Four slide locks on a benchtop mill-drill are worked by hand, and each handle must be able to lift off its stud and drop back at another angle when something is in its way. From the stud's 13 mm collar as datum, a 10 mm hexagon stands 5 mm high; a screw with a 6 mm shank continues to 18 mm, where its head, 10 mm across, holds down a coil spring of 8.6 mm outside diameter, 16 mm long when free and about 5 mm when solid. Locking takes 3 N·m, for which the hand should need no more than 80 N; the handle lives among oil and swarf, and 12,000 are wanted each year.

At 12,000 a year a die pays for itself, and zinc fills a curved lever, a hexagonal socket and a spring bore in one shot. The casting is only tumbled and painted.

The lever reaches 49 mm from the axis, so a hand at about 45 mm pulls 3/0.045 = 67 N. It rises toward its tip, which leaves room for fingers, and is hollow on its inner side to keep the walls even, around 2 mm at the root.

The socket is a drafted hexagon with a little play on the stud. Above it a thin floor, 7 mm over the collar, carries the spring. The spring is then 11 mm long when fitted. Lifting the handle 5 mm clears the hexagon and leaves the spring at 6 mm, still short of solid. The upper bore is wide enough for the screw's head to sink into it as the handle rises.

The model, in CadQuery:

```python
"""Lock handle; z = 0 is the underside of the stud's collar, and the handle sits on the collar's top, at z = 3."""

from math import sqrt
import cadquery as cq

EDGE = 0.5
DRAFT = 1.5
LOCK_COLLAR_T = 3
LOCK_HEX = 10
LOCK_HEX_TOP = 8
LEVER_HUB_R, LEVER_HUB_TOP, LEVER_ROOT_Z, LEVER_L, LEVER_TIP_Z = 9, 22, 12.5, 49, 27
LEVER_SOCKET_TOP, LEVER_FLOOR = LOCK_HEX_TOP + 0.5, 10
LOCK_SCREW_SHANK_D, LOCK_SCREW_HEAD_D = 6, 10


def cone(d0, d1, z0, z1):
    return cq.Solid.makeCone(d0 / 2, d1 / 2, z1 - z0, pnt=cq.Vector(0, 0, z0))


def lever_section(x, z, half, high, radius, lean=0):
    top = half - 0.05 * high
    wire = cq.Wire.makePolygon(
        [cq.Vector(0, half, 0), cq.Vector(0, top, high), cq.Vector(0, -top, high), cq.Vector(0, -half, 0)],
        close=True,
    )
    wire = wire.fillet2D(radius, [v for v in wire.Vertices() if v.Center().z > high / 2])
    return wire.moved(cq.Location(cq.Vector(x, 0, z), cq.Vector(0, 1, 0), -lean))


def make_lock_handle():
    """Lifted against its spring, it leaves the stud's hexagon and can be set at another angle."""
    # on the lever's inner side
    hollow = cq.Workplane(obj=cq.Solid.makeLoft([
        lever_section(11.5, LEVER_ROOT_Z - 1, 4.1, 9, 1, -3),
        lever_section(LEVER_L - 3, LEVER_TIP_Z - 2, 1.9, 4.6, 1, 10),
    ], True))
    hollow = hollow.faces("<X or >X").edges().fillet(EDGE)

    hex_socket = (
        cq.Workplane("XY")
        .polygon(6, 2 * (LOCK_HEX + 0.6) / sqrt(3))
        .extrude(LEVER_SOCKET_TOP, taper=DRAFT)
        .edges().fillet(EDGE)
    )

    hub = (
        cq.Workplane("XZ")
        .polyline([
            (0, LOCK_COLLAR_T),
            (LEVER_HUB_R - 0.2, LOCK_COLLAR_T),
            (LEVER_HUB_R, LEVER_ROOT_Z),
            (LEVER_HUB_R - 0.3, LEVER_HUB_TOP),
            (0, LEVER_HUB_TOP),
        ])
        .close()
        .revolve(360, (0, 0, 0), (0, 1, 0))
        .edges("<Z").fillet(1)
        .edges(">Z").fillet(1.5)
    )
    lever = cq.Workplane(obj=cq.Solid.makeLoft([
        lever_section(4, LEVER_ROOT_Z, 6.6, 8.5, 1.5),
        lever_section(LEVER_HUB_R + 1, LEVER_ROOT_Z, 6.2, 10, 1.5),
        lever_section(LEVER_L, LEVER_TIP_Z, 3.6, 5.5, 1.5, 10),
    ], True))

    return (
        hub.union(lever)
        .cut(hollow)
        .cut(hex_socket)
        .cut(cq.Workplane(obj=cone(LOCK_SCREW_SHANK_D + 0.3, LOCK_SCREW_SHANK_D + 0.5, LOCK_HEX_TOP, LEVER_FLOOR)))
        .cut(cq.Workplane(obj=cone(LOCK_SCREW_HEAD_D + 0.1, LOCK_SCREW_HEAD_D + 0.8, LEVER_FLOOR, LEVER_HUB_TOP + 1)))
    )


result = make_lock_handle()
```
